The index mirror of a sextant is tilted by an M2.5 screw that pushes on the back of the glass, and this small piece is the fixed nut for that screw. It sits on the flat back of the mirror's case, over a 2.7 mm clearance hole whose centre is 4.5 mm below the case's top edge. An M1.6 tapped hole is ready 7.5 mm below that centre, and the flat runs on to 25 mm below it. A spring clip pushes back through the glass with up to 10 N. The screw has 5.3 mm of thread behind the case, and about 2 mm of that must stay free under its head. Exposure is to sea air, and 200 a year are wanted.

With 5.3 mm of thread available and 2 mm to be kept free, the nut can be about 3 mm thick. Sheet of that thickness in C260 brass gives nearly seven turns of M2.5 thread, and 2.3 mm remains under the head.

The plate is a plain rectangle, 7 x 15 mm, cut from sheet and drilled, with one hole tapped M2.5 and the other 1.8 mm wide for an M1.6 screw. Its upper edge lies flush with the top of the case.

The clip's 10 N tries to lift the upper end. The plate therefore runs 3 mm past the fixing screw, and that end bears on the case. The screw then pulls with 10 x 10.5/3 = 35 N, or about 34 MPa in its core. At the fixing hole the plate bends under 75 N·mm, which is 10 MPa. The finish is dark, as the plate stands next to a mirror.

CAD program (FreeCAD, mm):

```python
"""Adjuster plate. The nut of the index mirror's adjusting screw."""

import FreeCAD as App
import Part
from FreeCAD import Vector

ADJUST_IN = 4.5
ADJUSTER_T = 3
ADJUSTER_SCREW = 7.5

plate = Part.makeBox(
    7,
    ADJUST_IN + ADJUSTER_SCREW + 3,
    ADJUSTER_T,
    Vector(-3.5, -ADJUSTER_SCREW - 3, 0),
)
plate = plate.cut(Part.makeCylinder(1.25, ADJUSTER_T))
plate = plate.cut(Part.makeCylinder(0.9, ADJUSTER_T, Vector(0, -ADJUSTER_SCREW, 0)))

result = plate
Part.show(result)
```
